- Job: close the open back of a robot's elbow housing, over cables and a motor that fitters must reach.
- All positions count from the elbow's axis, which runs level across the housing. The flat rim stands 64 mm behind it.
- Rim outline: 112 mm wide, from 47 mm below the axis to 90 mm above it, with corner radii of 24 mm below and 26 mm above.
- Four tapped M4 holes in the rim: 44 mm to each side at 35 mm below the axis, and 43 mm to each side at 77 mm above it.
- A cable bundle bulges about 11 mm out of the opening, near the middle.
- As the elbow turns, its back passes the floor of a fork and two stop buffers in it. Everything must stay within 117 mm of the axis.
- Indoor use, IP40. 2,000 a year.

The fork's floor decides the shape. The cables need more than 11 mm of depth, so I make the cover 19 mm deep, with 16.5 mm inside. A plain box of that depth would have its upper corner at √(83² + 90²) = 122 mm from the axis, and would strike the floor. I keep the skirt to 8 mm and slope a facet inward by 14 mm. The farthest crease is then at √(72² + 89.6²) = 115 mm, which clears by 2 mm.

It is moulded in PC-ABS with a 2.5 mm wall. The skirt has 3° of draft, and its creases are rounded by 4 mm. The four screws fall on the facet, so each has a sunk, level seat with 3 mm under its head. The edge lies straight on the rim without a seal, which is enough to keep a 1 mm wire out if both faces are flat.

The part in FreeCAD (millimetres):

```python
"""Elbow cover, drawn lying on its rim.

The rim is at z = 0, 64 mm behind the elbow's axis, and z points away from the housing. y counts upward from the axis.
"""

import math
import FreeCAD as App
import Part
from FreeCAD import Vector

DRAFT = 1.5  # degrees, for the mould; the skirt has twice as much
SLOPE = math.tan(math.radians(DRAFT))
CLEARANCE = {3: 3.4, 4: 4.5, 5: 5.5, 6: 6.6}
CAP_HEAD = {3: (5.5, 2.5), 4: (7, 3), 5: (8.5, 4), 6: (10, 5)}  # ISO 4762, class 12.9: head, key
COVER_WALL, COVER_SEAT, COVER_EDGE = 2.5, 3, 3
ELBOW_COVER = (8, 19, 14)  # skirt, height, facet
ELBOW_COVER_SPOTS = ((44, -35), (43, 77))
ELBOW_COVER_SCREW = 4


def both_sides(spots):
    return [(side * u, v) for u, v in spots for side in ((1, -1) if u else (1,))]


def cover_form(shape, skirt, height, facet, wall=0):
    """Skirt, facet and flat top over an outline; with a wall, the room inside them."""
    pitch = math.atan2(height - skirt, facet)
    levels = ((0, wall),
              (skirt - wall * math.tan(math.pi / 4 - pitch / 2), wall + 2 * skirt * SLOPE),
              (height - wall, facet + wall * math.tan(pitch / 2)))
    form = Part.makeLoft([shape(-inset, z) for z, inset in levels], True, True)
    creases = [e for e in form.Edges
               if abs(e.Vertexes[0].Z - e.Vertexes[-1].Z) < 0.01 and e.Vertexes[0].Z > 1]
    return form.makeFillet(COVER_EDGE + 1 - wall, creases)


def cover(shape, skirt, height, facet, spots, screw):
    """A faceted shell with a sunk seat for each screw."""
    hole, head = CLEARANCE[screw] / 2, CAP_HEAD[screw][0] / 2
    seat = head + 0.5
    shell = cover_form(shape, skirt, height, facet)
    room = cover_form(shape, skirt, height, facet, COVER_WALL)
    for x, y in both_sides(spots):
        room = room.cut(Part.makeCone(seat + 1.8, seat + 1.8 + height * SLOPE, height, Vector(x, y, 0)))
    shell = shell.cut(room)
    for x, y in both_sides(spots):
        shell = shell.cut(Part.makeCone(seat, seat + height * SLOPE, height + 1 - COVER_SEAT, Vector(x, y, COVER_SEAT)))
        shell = shell.cut(Part.makeCone(hole, hole + 0.05, COVER_SEAT, Vector(x, y, 0)))
    return shell


# the housing's section at its back: bottom, top, half width, lower and upper corner radius
bottom, top, half, bottom_r, top_r = -48, 91, 56, 24, 26


def shape(grow, z):
    """The rounded outline at height z."""
    side, low, high = half + grow, bottom + 1 - grow, top - 1 + grow
    lower, upper = bottom_r + grow, top_r + grow
    corners = ((-side + lower, low + lower, lower, 180), (side - lower, low + lower, lower, 270),
               (side - upper, high - upper, upper, 0), (-side + upper, high - upper, upper, 90))
    runs = []
    for x, y, radius, start in corners:
        angles = [math.radians(start + turn) for turn in (0, 45, 90)]
        runs.append([Vector(x + radius * math.cos(a), y + radius * math.sin(a), z) for a in angles])
    edges = []
    for run, following in zip(runs, runs[1:] + runs[:1]):
        edges.append(Part.Arc(*run).toShape())
        edges.append(Part.LineSegment(run[-1], following[0]).toShape())
    return Part.Wire(edges)


result = cover(shape, *ELBOW_COVER, ELBOW_COVER_SPOTS, ELBOW_COVER_SCREW)
Part.show(result)
```
